When a pallet robot's deck comes down, the foot of each of its four guide posts should land softly. Design the cushion it lands on.

It lies on a flat steel base at the bottom of a 43 mm bore. The post's foot is a steel disc, 40 mm across, coming straight down. The head of its fixing screw, 16 mm across and 10 mm high, hangs from the middle of the disc. The base is 8 mm thick and has an 18 mm hole on the same axis, with solid steel beneath it. The screw must never touch that steel. The post's length will be matched to your cushion.

A fully laden deck may be left resting on the four cushions, 2.6 kN on each. Expect oil and grease from the lift's screws and chain, and 5 to 40 °C. Quantity: 600 a year.

Grease rules out natural rubber, so the cushion is NBR, die-cut as a plain ring from 6 mm strip and glued to the base. A flat ring needs no mould.

The outside is 41 mm: it supports the whole 40 mm disc and leaves 1 mm all round in the bore for the rubber to spread. The hole is 18 mm, like the one in the base, and clears the 16 mm screw head by 1 mm.

Thickness is set by that head. It hangs 10 mm below the disc, and cushion and base together give 14 mm, so 4 mm remain before the screw could strike steel. A 3 mm ring would leave only 1 mm.

The disc presses on about 1,000 mm², so 2.6 kN makes 2.6 MPa. How far the ring settles under a load left on it for days should be tested.

CAD program (CadQuery, mm):

```python
"""Rest pad."""

import cadquery as cq

REST_PAD = (41, 18)
REST_PAD_H = 6


def washer(outside, bore, t):
    return cq.Workplane("XY").circle(outside / 2).circle(bore / 2).extrude(t)


result = washer(*REST_PAD, REST_PAD_H)
```
